On a pallet magazine, a proximity switch must see each pallet's steel ball castor as it stops, and we need the piece that holds the switch, 60 a year. The switch is M12 × 1, 50 mm long, with one lock nut 17 mm across flats; it lies level, 23 mm above the deck, with its face 2 mm from the castor's side. Two M5 threads in the deck are 80 mm out from the castor's side and 14 mm either side of the switch's axis. It carries only the switch and light tugs on its cable, in coolant mist, and the 2 mm gap must be adjustable.

A small angle in 3 mm steel does the job: one leg stands up to hold the switch, the other lies on the deck. It is 50 mm wide, with a 45 mm foot and a 35 mm upright.

The upright has an M12 × 1 thread 23 mm above the foot's underside. The switch screws through it, so turning the switch sets the gap, and the nut locks it. Three threads are few, but the nut clamps them and the load is only a light switch. The upright stands 47 mm from the castor, which places the switch's face 2 mm away.

The foot points away from the pallets, so its two 5.5 mm holes lie behind the switch and a key reaches both screws. The blank is laser-cut and bent once, then zinc-plated.

The part in CadQuery (millimetres):

```python
"""Switch bracket. x = 0 is the upright's face toward the castor, 47 mm out from the castor's side; z = 0 is the deck's top."""

import cadquery as cq

M5_CLEAR = 5.5
BEND_R = 2
SWITCH_D = 12
BRACKET_T = 3
PALLET_SWITCH_Z = 23
PALLET_BRACKET = (50, 45, 35)
SIDES = (-1, 1)

PALLET_BRACKET_SCREWS = [(PALLET_BRACKET[1] - 12, s * 14) for s in SIDES]

wide, foot, high = PALLET_BRACKET
bend = max(BEND_R, BRACKET_T)

bracket = (
    cq.Workplane("XZ")
    .polyline([(0, high), (0, 0), (foot, 0), (foot, BRACKET_T), (BRACKET_T, BRACKET_T), (BRACKET_T, high)])
    .close()
    .extrude(wide / 2, both=True)
)
bracket = bracket.edges(cq.selectors.NearestToPointSelector((BRACKET_T, 0, BRACKET_T))).fillet(bend)
bracket = bracket.edges(cq.selectors.NearestToPointSelector((0, 0, 0))).fillet(bend + BRACKET_T)

screws = cq.Workplane("XY").pushPoints(PALLET_BRACKET_SCREWS).circle(M5_CLEAR / 2).extrude(BRACKET_T)
switch = cq.Workplane("YZ").center(0, PALLET_SWITCH_Z).circle(SWITCH_D / 2).extrude(BRACKET_T)

result = bracket.cut(screws).cut(switch)
```
